Background: a radar's fixed shaft sits in a bearing on top of a turning head. A coupling below ties it to a fixed column. This part links shaft and coupling.

Depths are from the bearing's lower face.
- Fixed shaft: a 54 mm bore, open downward, 22.7 mm deep. Its end face lies 0.3 mm above the datum and has room for threads on 62 mm.
- Bearing: inner ring 70 mm bore. It must be clamped from below, by a shoulder no larger than 78 mm.
- Coupling: 70 mm outside. Its upper clamp hub has a 35 mm bore with an 8 mm keyway and lies from 12 to 37 mm down. The column's end is at 43 mm.
- Torque 12 N m either way, without play.
- Cables pass through a 24 mm way.
- Dry, -30 to 55 °C. 60 a year.

One turned 6061 piece does three jobs: it centres on the shaft, clamps the bearing and gives the coupling a stub.

The pilot is 53.96 mm across and 22 mm long, just short of the bore's end. The flange is 78 mm across, the most the inner ring allows. Since the shaft's face stands back 0.3 mm, six M4 screws on 62 mm pull the 6 mm flange onto the ring and not onto the shaft.

The stub is 34.96 mm across and 31 mm long. The coupling grips the lowest 25 mm. The other 6 mm hold the 4 mm screw heads and 2 mm of air. At the key seat 2.4 mm of wall is left over the 24 mm bore, and even there the stub sees only about 4 MPa at 12 N m.

The clamp hub carries the torque, so there is no play. A key 8 mm wide, in a seat 3.1 mm deep, only sets the angle. The stub is turned in soft jaws on the finished pilot, to keep the two in line.

The part in FreeCAD (millimetres):

```python
"""Transition sleeve, the way up that it is fitted: the bearing's lower face, from which the brief measures, is at z = -6."""

import math

import FreeCAD as App
import Part
from FreeCAD import Vector

FIT = 0.04
EDGE = 0.5
CLEARANCE = {3: 3.4, 4: 4.5, 5: 5.5, 6: 6.6, 8: 9, 12: 13.5}
LID_TOP = 610
COLUMN_BORE = 24
COLUMN_TOP = 561
COLUMN_END = 35
# a flat parallel key, DIN 6885-3; depth: in the shaft
KEY_WIDTH = 8
KEY_LENGTH = 18
KEY_DEPTH = 3.1
KEY_IN = 13
COUPLING_WIDTH = 56
COUPLING_HUB = 25
TOP_BEARING_Z = -6
SLEEVE_D = 54
SLEEVE_TOP = 16
SLEEVE_FLANGE = 6
# screws on a circle
SLEEVE_BOLTS_CIRCLE = 62
SLEEVE_BOLTS_COUNT = 6
SLEEVE_BOLTS_M = 4

TOP_ABUTMENT_D = 78
COUPLING_Z = COLUMN_TOP - COUPLING_HUB - LID_TOP
SLEEVE_END = COUPLING_Z + COUPLING_WIDTH - COUPLING_HUB


def turned_body():
    """The turned piece, up its outside and down its inside, with the square edges broken."""
    bore = COLUMN_BORE / 2
    stub = (COLUMN_END - FIT) / 2
    flange = TOP_ABUTMENT_D / 2
    seat = (SLEEVE_D - FIT) / 2
    flange_z = TOP_BEARING_Z - SLEEVE_FLANGE
    profile = [
        (stub - EDGE, SLEEVE_END),
        (stub, SLEEVE_END + EDGE),
        (stub, flange_z),
        (flange - EDGE, flange_z),
        (flange, flange_z + EDGE),
        (flange, TOP_BEARING_Z - EDGE),
        (flange - EDGE, TOP_BEARING_Z),
        (seat, TOP_BEARING_Z),
        (seat, SLEEVE_TOP - EDGE),
        (seat - EDGE, SLEEVE_TOP),
        (bore + EDGE, SLEEVE_TOP),
        (bore, SLEEVE_TOP - EDGE),
        (bore, SLEEVE_END + EDGE),
        (bore + EDGE, SLEEVE_END),
    ]
    points = [Vector(r, 0, z) for r, z in profile]
    section = Part.Face(Part.makePolygon(points + points[:1]))
    return section.revolve(Vector(0, 0, 0), Vector(0, 0, 1), 360)


def bolt_holes():
    holes = []
    for k in range(SLEEVE_BOLTS_COUNT):
        angle = math.radians(360 * k / SLEEVE_BOLTS_COUNT)
        place = Vector(SLEEVE_BOLTS_CIRCLE / 2 * math.cos(angle),
                       SLEEVE_BOLTS_CIRCLE / 2 * math.sin(angle),
                       TOP_BEARING_Z - SLEEVE_FLANGE)
        holes.append(Part.makeCylinder(CLEARANCE[SLEEVE_BOLTS_M] / 2, SLEEVE_FLANGE, place))
    return holes


def key_pocket():
    x = COLUMN_END / 2
    z = SLEEVE_END + KEY_IN
    r = KEY_WIDTH / 2
    end = KEY_LENGTH / 2
    straight = end - r
    a = Vector(x, r, z - straight)
    b = Vector(x, r, z + straight)
    c = Vector(x, -r, z + straight)
    d = Vector(x, -r, z - straight)
    outline = Part.Wire([
        Part.LineSegment(a, b).toShape(),
        Part.Arc(b, Vector(x, 0, z + end), c).toShape(),
        Part.LineSegment(c, d).toShape(),
        Part.Arc(d, Vector(x, 0, z - end), a).toShape(),
    ])
    return Part.Face(outline).extrude(Vector(-KEY_DEPTH, 0, 0))


def make_transition_sleeve():
    # A disc coupling clamps its stub to the column: that has no play in azimuth, and lets the bearing under the head alone locate the head along the axis, hot or cold
    part = turned_body()
    for hole in bolt_holes():
        part = part.cut(hole)
    return part.cut(key_pocket())


result = make_transition_sleeve()
Part.show(result)
```
